- Two a year. Each leads fresh water at up to 1.5 bar from a hull's end cap to a ballast tank, across a dry space that must stay dry.
- Datum: the tank's end face. The cap's inner face lies opposite, 41 mm away.
- Both faces have a socket of 16 mm diameter, 15 mm deep with a widened mouth, and a 10 mm hole goes on from its floor.
- The cap is pushed on blind, and tank and cap may stand a little out of line, sideways and in distance.
- Flow: 10.2 l in 80 s, in either direction.
- Room round the axis: 28 mm radius.

The cap closes blind, so the pipe plugs in at both ends and seals with an O-ring in each socket. Nothing has to be tightened.

The 10 mm bore matches the holes beyond. At 0.13 l/s the water moves at 1.6 m/s, which costs little pressure.

To follow misalignment, the ends are 15.8 mm in diameter but touch the sockets only on lands 6 mm long, with 14 mm necks behind them. With 0.2 mm of play each land can tilt by almost 2 degrees, which allows close to 2 mm of offset between the sockets.

A 24 mm collar in the middle stops 2 mm short of each face. The pipe can float by that much, yet with 12 mm of insertion it can't leave either socket.

It is turned from 316 bar, 65 mm long overall. Stainless needs no coating inside the bore or in the seal grooves.

The part in CadQuery (millimetres):

```python
"""Sea pipe. It plugs into the tank's head and the cap. Its lands are short, so that it can tilt as well as float where the two are out of line."""

import cadquery as cq

CENTRE_S = 87
CAP_S = 1550
FRAME_T = 12
BAY = 450
FRAME_S = [CENTRE_S + k * (FRAME_T + BAY) for k in range(4)]
BAY_S = [s + FRAME_T for s in FRAME_S]
TANK_L = 470
HEAD_T = 16
PIPE_D = 16
PIPE_SEAT = 12
PIPE_FLOAT = 2
GROOVES = {2: (1.6, 2.65), 3.53: (2.8, 4.7), 5.33: (4.3, 6.5)}  # O-ring cord: depth and width of its groove
LEAD_IN = 0.5


def groove(r0, r1, z, width):
    return cq.Workplane("XY").workplane(offset=z).circle(r1).circle(r0).extrude(width)


def seal_groove(d, z, cord):
    """O-ring groove that seals on the diameter d."""
    depth, width = GROOVES[cord]
    return groove(d / 2 - depth, d / 2, z, width)


PIPE_S = BAY_S[2] + TANK_L + HEAD_T
PIPE_L = CAP_S - PIPE_S
PIPE_SEALS, PIPE_NECK, PIPE_COLLAR = (2 - PIPE_SEAT, PIPE_L + PIPE_SEAT - 2 - GROOVES[2][1]), 6, 24

r, near, far = PIPE_D / 2 - 0.1, PIPE_FLOAT, PIPE_L - PIPE_FLOAT

collar = (
    cq.Workplane("XY")
    .workplane(offset=near)
    .circle(PIPE_COLLAR / 2)
    .extrude(far - near)
    .edges("%CIRCLE")
    .chamfer(LEAD_IN)
)
pipe = (
    cq.Workplane("XY")
    .workplane(offset=-PIPE_SEAT)
    .circle(r)
    .extrude(PIPE_L + 2 * PIPE_SEAT)
    .edges("%CIRCLE")
    .chamfer(LEAD_IN)
    .union(collar)
    .faces(">Z")
    .workplane(origin=(0, 0, 0))
    .hole(10)
)
for z in (-PIPE_NECK, far + 1):
    pipe = pipe.cut(groove(r - 0.9, PIPE_D / 2, z, PIPE_NECK + PIPE_FLOAT - 1))
for z in PIPE_SEALS:
    pipe = pipe.cut(seal_groove(PIPE_D, z, 2))

result = pipe
```
